This part carries 30 kg of switchgear in a gantry's electrical cabinet, 896 mm wide and 1,100 mm high inside, and sits 28 mm clear of the back wall. Every device has 3 mm lugs for two M5 × 10 screws, one above the other; from the cabinet's centre, six drives sit 260 mm up at 125 mm pitch with screws 224 mm apart, and two resistors 460 mm up at ±200 with 84. Two breaker rows sit 20 mm up at ±200 with 114, and five devices 200 mm down at 150 mm pitch with 189, 194, 149, 124 and 114. The devices must be replaceable from the front, the cabinet travels with the gantry, and 20 are needed a year.

There is no way to hold a nut behind the devices, so the plate is thick enough to be tapped. In 5 mm S235 an M5 gets about six turns. The screws reach 7 mm past their lugs, so they stand out 2 mm at the back, and the 28 mm gap takes that.

The load is light: 30 kg on 30 screws is about 10 N each, and the thickness is there for the threads.

I make it 896 mm wide, so its long edges meet both side walls and can be welded there, which also ties the cabinet together. The height is 1,040 mm. That leaves 30 mm free at top and bottom and still puts 18 mm of plate above the resistors' upper screws at 502 mm. It is a flat laser-cut blank with all 30 holes in place, so nothing has to be marked out in the cabinet.

The model, in CadQuery:

```python
"""Mounting plate."""

import cadquery as cq

CABINET_W = 900
CABINET_H = 1100
CABINET_T = 2
CABINET_PLATE_T = 5
CENTRE = [(0, 0)]


def spaced(count, pitch):
    return [(k - (count - 1) / 2) * pitch for k in range(count)]


def grid(dx, dy, about=CENTRE, nx=2, ny=2):
    return [(x + a, y + b) for x, y in about for a in spaced(nx, dx) for b in spaced(ny, dy)]


DRIVES_AT, SWITCHGEAR_AT = [(x, 260) for x in spaced(6, 125)], [(x, -200) for x in spaced(5, 150)] + [(x, 20) for x in spaced(2, 400)]
RESISTORS_AT = [(x, 460) for x in spaced(2, 400)]  # above the drives, where the air leaves

SWITCHGEAR = {
    "Servo drive": ("servo drive 400 V 3 kW, 21 A peak, with braking chopper, brake output and safe torque off", 90, 200, 190, 2800),
    "Main breaker": ("main switch and circuit breaker 400 V 160 A", 105, 165, 100, 1800),
    "Contactor": ("safety contactor pair 400 V 115 A with two-channel safety relay 24 V, instant and delayed outputs", 120, 170, 140, 3000),
    "Power supply": ("fused power supply 400 V to 24 V 20 A", 80, 125, 125, 1200),
    "PLC": ("PLC 24 V with fieldbus master, 16 inputs and 16 outputs", 130, 100, 80, 500),
    "Earth block": ("earth terminal block 50 mm2, bonded through its foot", 60, 90, 60, 300),
    "Branch breakers": ("row of five three-pole circuit breakers 400 V on a busbar: 100 A, 63 A, 2 x 16 A and 6 A", 300, 90, 75, 2100),
    "Axis breakers": ("row of six three-pole circuit breakers 400 V 16 A on a busbar", 330, 90, 75, 2200),
    "Braking resistor": ("aluminium-clad braking resistor 100 ohm 500 W with thermal cut-out", 335, 60, 30, 1000),
}
MODULES_AT = [("Servo drive", at) for at in DRIVES_AT] + list(zip(list(SWITCHGEAR)[1:], SWITCHGEAR_AT)) + [("Braking resistor", at) for at in RESISTORS_AT]
MODULE_SCREWS = [spot for name, at in MODULES_AT for spot in grid(0, SWITCHGEAR[name][2] + 24, [at], nx=1)]

plate = (
    cq.Workplane("XY")
    .rect(CABINET_W - 2 * CABINET_T, CABINET_H - 60)
    .extrude(CABINET_PLATE_T)
    .faces(">Z")
    .workplane(origin=(0, 0, CABINET_PLATE_T))
    .pushPoints(MODULE_SCREWS)
    .hole(5)
)

result = plate
```
